We need the piece that finishes the suction mouth under a robotic pool cleaner and holds its floor scraper. Take the centre of the mouth, on the chassis's flat underside, as datum.

- The chassis opening is 150 x 30 mm with 6 mm corners. Four bosses with 2.8 mm pilot holes stand at 88 mm to each side and 20 mm ahead and behind.
- The scraper is a rubber T, 156 mm long. Its head is 8 mm wide and 2 mm deep and lies against the chassis, 28 mm behind the datum. Its stem is 2.4 mm thick and trails on the pool floor.
- The pool floor is 14 mm below the chassis. Keep at least 6 mm of that free for leaves.

The piece slides over ridges now and then, in chlorinated water. 20,000 a year.

The scraper decides the thickness. Its head needs a seat 2 mm deep, and I want 2 mm of plastic under it, so the frame is 4 mm thick and leaves 10 mm over the pool floor, or about 7 mm under its screw heads. The seat is 8.4 mm wide and the slot below it 2.8 mm, so the head can't pull through. The chassis shuts it in from above, and the scraper needs no fastener of its own.

The plate is 194 x 68 mm, which takes in the four screws with 3.9 mm clearance holes. Its outer edges slope 25 degrees from upright so that it rides over ridges. The mouth flares at 30 degrees, from 150 x 30 mm at the chassis to about 155 x 35 mm below, which eases the water in.

I mould it in ASA, which stands pool water and sun. Seat, slot and slopes all open up or down, so the mould needs no slides.

The model, in build123d:

```python
"""Inlet frame. X runs across, y to the rear, z up. The origin is on the pool floor; the mouth's centre on the chassis's underside is at (0, 80, 14)."""

import math
from build123d import *

DRAFT = 1.0
FLOOR_Z = 14
INLET_Y = 80
INLET_W = 150
INLET_L = 30
INLET_SCREWS = [(x, INLET_Y + y) for x in (-88, 88) for y in (-20, 20)]
FRAME_T, SCRAPER_Y, SCRAPER_L = 4, INLET_Y + 28, 156
SCREWS = {2.9: (2.3, 3.3, 6.2, 5.5, 2.4), 3.5: (2.8, 3.9, 7.2, 6.6, 2.9), 4.2: (3.3, 4.6, 8.4, 8, 3.5)}
PILOT, CLEAR, BOSS = ({d: row[k] for d, row in SCREWS.items()} for k in range(3))


def lean(height, degrees=DRAFT):
    return abs(height) * math.tan(math.radians(degrees))


def outline(corners, height=0, inset=0, plane=Plane.XY):
    """A face through corners (u, v) or (u, v, radius), drawn in by inset."""
    points = [Vector(c[0], c[1], height) for c in corners]
    turn = math.copysign(1, sum(a.X * b.Y - a.Y * b.X for a, b in zip(points, points[1:] + points[:1])))
    runs = []
    for k, corner in enumerate(corners):
        u, v = (points[k] - points[k - 1]).normalized(), (points[(k + 1) % len(points)] - points[k]).normalized()
        bend = math.atan2(u.cross(v).Z, u.dot(v))
        if abs(bend) < 1e-6:
            continue
        p = points[k] + Vector(-u.Y - v.Y, u.X + v.X) * (turn * inset / (1 + u.dot(v)))
        if len(corner) > 2:
            r = max(corner[2] - inset * math.copysign(1, bend * turn), 0.3)
            reach = r * math.tan(abs(bend) / 2)
            runs.append((p - u * reach, p + (v - u).normalized() * (r / math.cos(bend / 2) - r), p + v * reach))
        else:
            runs.append((p,))
    edges = []
    for run, after in zip(runs, runs[1:] + runs[:1]):
        edges += [Edge.make_three_point_arc(*run)] if len(run) == 3 else []
        edges += [Edge.make_line(run[-1], after[0])] if (run[-1] - after[0]).length > 1e-5 else []
    return plane * Face(Wire(edges))


def between(*faces):
    return Solid.make_loft([face.outer_wire() for face in faces], ruled=True)


def prism(corners, start, end, draft=0, inset=0, plane=Plane.XY):
    """The outline from one height to another, narrowing by the draft on its way."""
    face = outline(corners, start, inset, plane)
    if not draft:
        return Solid.extrude(face, plane.z_dir * (end - start))
    return between(face, outline(corners, end, inset + lean(end - start, draft), plane))


def peg(d, start, end, at=(0, 0), draft=0, plane=Plane.XY):
    """A round of diameter d at start, narrowing by the draft toward end."""
    base = Plane(plane.from_local_coords((at[0], at[1], start)), plane.x_dir, plane.z_dir * math.copysign(1, end - start))
    if not draft:
        return Solid.make_cylinder(d / 2, abs(end - start), base)
    return Solid.make_cone(d / 2, d / 2 - lean(end - start, draft), abs(end - start), base)


def rect(width, length, at=(0, 0), radius=None):
    return [(at[0] + i * width / 2, at[1] + j * length / 2, *([radius] if radius else [])) for i, j in ((-1, -1), (1, -1), (1, 1), (-1, 1))]


low = FLOOR_Z - FRAME_T
with BuildPart() as frame:
    add(prism(rect(194, 68, (0, INLET_Y + 4), 8), FLOOR_Z, low, 25))
    add(prism(rect(INLET_W, INLET_L, (0, INLET_Y), 6), FLOOR_Z, low, -30), mode=Mode.SUBTRACT)
    for width, z in ((8.4, FLOOR_Z - 2), (2.8, low)):  # the scraper's head and blade
        add(prism(rect(SCRAPER_L + 0.6, width, (0, SCRAPER_Y)), z, FLOOR_Z), mode=Mode.SUBTRACT)
    add([peg(CLEAR[3.5], low, FLOOR_Z, at) for at in INLET_SCREWS], mode=Mode.SUBTRACT)

result = frame.part
```
